Twenty thousand of these a year will carry router tables on their guide rods, four to a table.

The block hangs under a flat table and holds one ball bush, 8 × 15 × 24 mm, on an 8 mm rod. The rod's axis is 12 mm below the table's underside. Two M5 screws go up into a slot that crosses the rod at right angles, 16 mm to each side of the axis. Call the slot's middle line zero, and measure along the rod towards the table's near edge. That edge is at +10 mm, and the block must not pass it. The further out the bush sits, the steadier the table. Below the axis there is 20 mm of room.

The worst load is 200 N downwards, from a stalled plunge at the table's corner. Along the rod there is only bush friction. Dry dust, room temperature.

The load presses the block onto its bush: 200 / (15 × 24) = 0.6 MPa. Plastic is ample, and this number pays for a mould, so it is ABS, injection-moulded.

The block is 26 mm long and its screw holes are off centre. It reaches 8.5 mm outwards from the slot line and 17.5 mm inwards, which puts the bush close to the table's edge without passing it.

A flange 42 mm wide and 6.5 mm thick takes the screws, with scallops below for their heads. The body is 25 mm wide, with its lower corners chamfered.

A moulded bore isn't accurate enough for a press fit. The seat is bored to 14.92 mm afterwards, down to a 1.5 mm shoulder that sets the bush's depth. Pockets in the face against the table thin the flange and the shoulders of the bore, so they cool evenly. Outer walls have 0.5° of draft.

The model, in CadQuery:

```python
"""Table block. The origin lies on the rod's axis at the block's inner end; y points up, z towards the table's near edge, and the slot's middle line is at z = 17.5."""

import math
import cadquery as cq

BUSH_D = 15
BEARING_RELIEF = 13
PRESS = 0.08  # interference of the bush in its seat, which has a shoulder and is sized to H7 after moulding
LEAD_IN = 0.5
M5_CLEAR = 5.5
THIN_RIB = 2
DRAFT, CORE_DRAFT = 0.5, 1
POCKET_CORNER, ROOT_R = 1.4, 1
BLOCK_L, BLOCK_FLANGE, BLOCK_FLANGE_T, BLOCK_BODY, BLOCK_AXIS, BLOCK_CHAMFER = 26, 42, 6.5, 25, 12, 6
BLOCK_HOLES, BLOCK_HOLE_Z, BLOCK_SCALLOP, BLOCK_BUSH_Z = 32, 17.5, 9.5, 1.5
BLOCK_TRENCH, BLOCK_WING = (5.5, 10.5, 5), (12.5, 19, 3.5)  # pockets in the flange's seat: from, to, depth
SCREW_BOSS = 10  # round an M5 hole
Y = cq.Vector(0, 1, 0)
BOTH = (-1, 1)


def slope(degrees):
    return math.tan(math.radians(degrees))


def core_pin(start, way, d, length, angle=CORE_DRAFT):
    """It widens from that diameter by its draft."""
    return cq.Solid.makeCone(d / 2, d / 2 + length * slope(angle), length, cq.Vector(*start), way)


def pocket(u0, u1, v0, v1, depth, angle=CORE_DRAFT):
    """What a core leaves hollow: a rectangle between those bounds sunk into the flange's seat, with draft, round corners and a round floor."""
    mouth = cq.Sketch().rect(abs(u1 - u0), abs(v1 - v0)).vertices().fillet(POCKET_CORNER).reset()
    return (
        cq.Workplane("XZ", origin=(0, BLOCK_AXIS, 0))
        .center((u0 + u1) / 2, (v0 + v1) / 2)
        .placeSketch(mouth)
        .extrude(depth, taper=angle)
        .faces("<Y")
        .edges()
        .fillet(ROOT_R)
    )


def block_body(length, hole_z):
    """A block under the table: its bore along z, the flange toward +y."""
    t = slope(DRAFT)
    root_y = BLOCK_AXIS - BLOCK_FLANGE_T
    lean = BLOCK_FLANGE_T * t
    # the drafted side meets the chamfer a little below the chamfer's nominal corner
    drop = (2 * BLOCK_AXIS - BLOCK_CHAMFER) * t / (1 - t)
    right = [
        (BLOCK_FLANGE / 2, BLOCK_AXIS),
        (BLOCK_FLANGE / 2 - lean, root_y),
        (BLOCK_BODY / 2 - lean, root_y),
        (BLOCK_BODY / 2 - drop, BLOCK_CHAMFER - BLOCK_AXIS - drop),
        (BLOCK_BODY / 2 - BLOCK_CHAMFER, -BLOCK_AXIS),
    ]
    left = [(-x, y) for x, y in reversed(right)]
    end_lean = 2 * BLOCK_AXIS * t
    side_view = (
        cq.Workplane("YZ")
        .polyline([
            (BLOCK_AXIS, 0),
            (BLOCK_AXIS, length),
            (-BLOCK_AXIS, length - end_lean),
            (-BLOCK_AXIS, end_lean),
        ])
        .close()
        .extrude(BLOCK_FLANGE, both=True)
    )
    block = (
        cq.Workplane("XY")
        .polyline(right + left)
        .close()
        .extrude(length)
        .intersect(side_view)
        .edges("|Z")
        .edges(cq.selectors.BoxSelector(
            (-BLOCK_BODY / 2 - 1, root_y - 0.5, 0),
            (BLOCK_BODY / 2 + 1, root_y + 0.5, length),
        ))
        .fillet(ROOT_R)
    )
    for side in BOTH:
        seat = (side * BLOCK_HOLES / 2, root_y, hole_z)
        block = block.cut(cq.Workplane(obj=core_pin(seat, Y, M5_CLEAR, BLOCK_FLANGE_T)))
        block = block.cut(cq.Workplane(obj=core_pin(seat, -Y, BLOCK_SCALLOP, 2 * BLOCK_AXIS)))
    return block


bush_seat = BUSH_D - PRESS

block = block_body(BLOCK_L, BLOCK_HOLE_Z)

# Pockets in the flange's seat, on both sides of the bore
for (inner, outer, depth), end in (
    (BLOCK_TRENCH, BLOCK_L - THIN_RIB),
    (BLOCK_WING, BLOCK_HOLE_Z - SCREW_BOSS / 2),
):
    for side in BOTH:
        block = block.cut(pocket(side * inner, side * outer, THIN_RIB, end, depth))

# the bore: relief, shoulder, bush seat and lead-in
bore = (
    cq.Workplane("XZ")
    .polyline([
        (0, 0),
        (BEARING_RELIEF / 2, 0),
        (BEARING_RELIEF / 2, BLOCK_BUSH_Z),
        (bush_seat / 2, BLOCK_BUSH_Z),
        (bush_seat / 2, BLOCK_L - LEAD_IN),
        (bush_seat / 2 + LEAD_IN, BLOCK_L),
        (0, BLOCK_L),
    ])
    .close()
    .revolve(360, (0, 0, 0), (0, 1, 0))
)

result = block.cut(bore)
```
